Four of these hang a battery tray under a drone's frame.

- The tray's top is 90 mm below the frame plate's underside. Both sheets are 2 mm thick.
- At each end an M3 × 8 screw comes through the sheet along the part's axis.
- The battery's side is 9 mm from that axis on the inner side. On one flank of the aircraft a power lead passes 6 mm from it on the outer side.
- Battery and payload at 3 g pull down with 20 N on each front one; the rear ones carry less.
- Screws are secured with thread locker. A mechanic must be able to tighten or free one end without turning the other, with only simple tools and little room for a spanner.
- Used outdoors in dry weather; 48 a year.

The load is small: 20 N on the 30 mm² left at the weakest section, a cross hole, is 0.7 MPa. Room and handling shape the part instead.

It is a plain round post of 6061-T6, 8 mm across and 90 mm long. That leaves 2 mm to the power lead and 5 mm to the battery, with 2.5 mm of wall round an M3 thread.

The screws reach 8 − 2 = 6 mm in. The threads are 8 mm deep, so a screw clamps the sheet before it runs out of thread, and the drilled hole goes on to 11 mm to give the tap room. Both ends are the same, so the post fits either way up and one lathe program serves both.

Thread locker would make a round post turn with its screw. A 2.5 mm hole across the middle takes a pin that holds it, which needs less room than flats and a spanner. It is drilled in a jig after turning.

CAD program (build123d, mm):

```python
"""Post."""

from math import radians, tan
from build123d import *

M3 = 3
M3_CORE = 2.5
LEAD_IN = 0.5
POST_D = 8
POST_LENGTH = 90
POST_THREAD = 8
POST_DRILL = 11
TOMMY_HOLE = 2.5  # a pin through it holds the post while a screw is turned
UP = (Align.CENTER, Align.CENTER, Align.MIN)


def section(*corners):
    """Half a turned section, as radius and height."""
    return Face(Wire.make_polygon([(r, 0, z) for r, z in corners]))


with BuildPart() as post:
    Cylinder(POST_D / 2, POST_LENGTH, align=UP)
    chamfer(post.edges().filter_by(GeomType.CIRCLE), LEAD_IN)
    point = M3_CORE / 2 / tan(radians(59))
    bore = section((0, 0), (M3 / 2, 0), (M3 / 2, POST_THREAD), (M3_CORE / 2, POST_THREAD), (M3_CORE / 2, POST_DRILL), (0, POST_DRILL + point))
    revolve([bore, bore.mirror(Plane.XY.offset(POST_LENGTH / 2))], mode=Mode.SUBTRACT)
    with Locations(Plane.YZ.shift_origin((0, 0, POST_LENGTH / 2))):
        Hole(TOMMY_HOLE / 2)

result = post.part
```
